- A coloured base for a mascot figure on the flat, taped deck of a show and contest rover.
- Datum: x to the left of the deck's centreline, y to the rear of the masts' front faces.
- The figure stands at x 82, y 88; its feet stay within 20 mm of that point.
- Neighbours: the left mast's nearest corner at x 62, y 20; a pump socket of 16 mm radius round x 82, y 134; a tank cup of 70 mm radius round x 0, y 162.
- The deck's side edge lies at x 150 and its front edge at y -45. The plate may overhang the side a little.
- Load: only the light figure, shaken by the drive.
- Sun and rain; one a year.

This is a flat piece for show, so colour and outline count more than strength. Blue acrylic, 3 mm thick, keeps its colour outdoors and leaves the laser with clean edges. It needs no paint and no holes, since it can be stuck to the deck's tape.

The outline has nine corners and measures about 113 x 136 mm. Its slanted inner edge passes the mast's corner with about 9 mm to spare, and the rear edge stops 4 mm short of the pump socket. Round the figure's feet the nearest edge is about 24 mm from the middle, so both feet stand fully on the plate. At the side it overhangs the deck by 14 mm. The remaining corners are free, an irregular shape for looks.

CAD program (CadQuery, mm):

```python
"""Trophy plate."""

import cadquery as cq

DECK_T = 3
PLATE = [(51, 55), (84, 0), (109, -22), (157, 3), (164, 36), (143, 82), (113, 110), (80, 114), (52, 100)]

result = cq.Workplane("XY").polyline(PLATE).close().extrude(DECK_T)
```
